- Upright rib behind the trowel of a plastering machine. Two ribs carry the trowel on its tilting pivot; 600 a year.
- Datum: the pivot's axis. Forward is toward the wall.
- Pivot boss: a 26 mm neck passes through the rib.
- Trowel sheet: its back is 23.5 mm forward. At the bottom it folds back to 1 mm forward, with its upper side 80.5 mm down. At the top it folds back into a shelf, with its underside 148.5 mm up.
- Cross beam: underside 91 mm up, from 35.5 to 65.5 mm behind the axis.
- A channel for vibrators butts against the inboard side, its web 5.5 mm forward, from 37 mm down to 67 mm up.
- Two fixed M8 bolt heads stop the tilt, at 3° toward the wall and 4° from it. Their bolts' axes lie 42 mm below and 72 mm above the pivot. As the rib leans, the heads' outer rims meet its back edge, 60 mm behind the axis, about 51 mm down and 83 mm up along the rib, with up to 0.85 kN.
- Pivot load: up to 1 kN.
- Wet mortar, constant vibration.

All the neighbours are stainless sheet and tube, and wet mortar reaches them, so the rib is 304 too and is welded to them. It is a flat laser-cut plate, 5 mm thick, which gives the stop bolts a solid edge to land on.

The outline follows the neighbours. The front edge lies along the trowel's back, the top meets the beam, and the back edge stands 60 mm behind the pivot for the stops. At the bottom a toe runs down to the trowel's folded foot. Without it the rib would end on bare thin sheet, and vibration could crack the sheet at the end of the weld.

The upper end has a second toe for the same reason. If the front edge stopped level with the beam's underside, 91 mm above the pivot, it would end on bare sheet, 57.5 mm short of the shelf. The toe runs along the sheet to 148 mm above the pivot, where it is 21.5 mm wide like the lower one, and is welded to the shelf. It stands in front of the beam, so the rib can't be put in from behind: it slides in from the trowel's end, before the cheek that closes that end is welded on.

The boss passes through a 26.2 mm hole. Two windows save weight. The larger one ends 33 mm below and 71 mm above the pivot, so both stops strike where the plate is solid behind the edge.

The model, in CadQuery:

```python
"""Head rib. Its toes are welded to the trowel's foot and shelf.
Drawn in the machine's coordinates: y runs toward the wall and z up, and the pivot's axis lies at y = 335, z = 275."""

import cadquery as cq

HEAD_PIVOT = (335, 275)
FACE_Y = 360
TROWEL_Z = (193, 425)
TROWEL_T = 1.5
HEAD_BEAM_Z = 366
RIB_T = 5
RIB_Y = 275
RIB_LOW = 222
RIB_TOE_YS, RIB_TOE_Z = (320, 337), TROWEL_Z[0] + TROWEL_T + 0.5
UPPER_TOE_Z = TROWEL_Z[1] - TROWEL_T - 0.5  # just under the shelf
BOSS_NECK_D = 26
CHANNEL_LEG = 18
CHANNEL_Y = FACE_Y - TROWEL_T - CHANNEL_LEG


def window(us, vs, r=2):
    return (
        cq.Workplane("YZ")
        .center((us[0] + us[1]) / 2, (vs[0] + vs[1]) / 2)
        .rect(us[1] - us[0], vs[1] - vs[0])
        .extrude(RIB_T, both=True)
        .edges("|X")
        .fillet(r)
    )


front, (root, toe) = FACE_Y - TROWEL_T, RIB_TOE_YS
outline = [
    (RIB_Y, RIB_LOW),
    (root, RIB_LOW),
    (toe, RIB_TOE_Z),
    (front, RIB_TOE_Z),
    (front, UPPER_TOE_Z),
    (toe, UPPER_TOE_Z),
    (root, HEAD_BEAM_Z),
    (RIB_Y, HEAD_BEAM_Z),
]
pivot_hole = cq.Workplane("YZ").moveTo(*HEAD_PIVOT).circle((BOSS_NECK_D + 0.2) / 2).extrude(RIB_T, both=True)

result = (
    cq.Workplane("YZ")
    .polyline(outline)
    .close()
    .extrude(RIB_T / 2, both=True)
    .edges("|X")
    .fillet(2)
    .cut(window((RIB_Y + 14, RIB_Y + 36), (RIB_LOW + 20, HEAD_BEAM_Z - 20), 8))
    .cut(window((HEAD_PIVOT[0] - 11, CHANNEL_Y - 3), (HEAD_PIVOT[1] + 26, HEAD_BEAM_Z - 20), 6))
    .cut(pivot_hole)
)
```
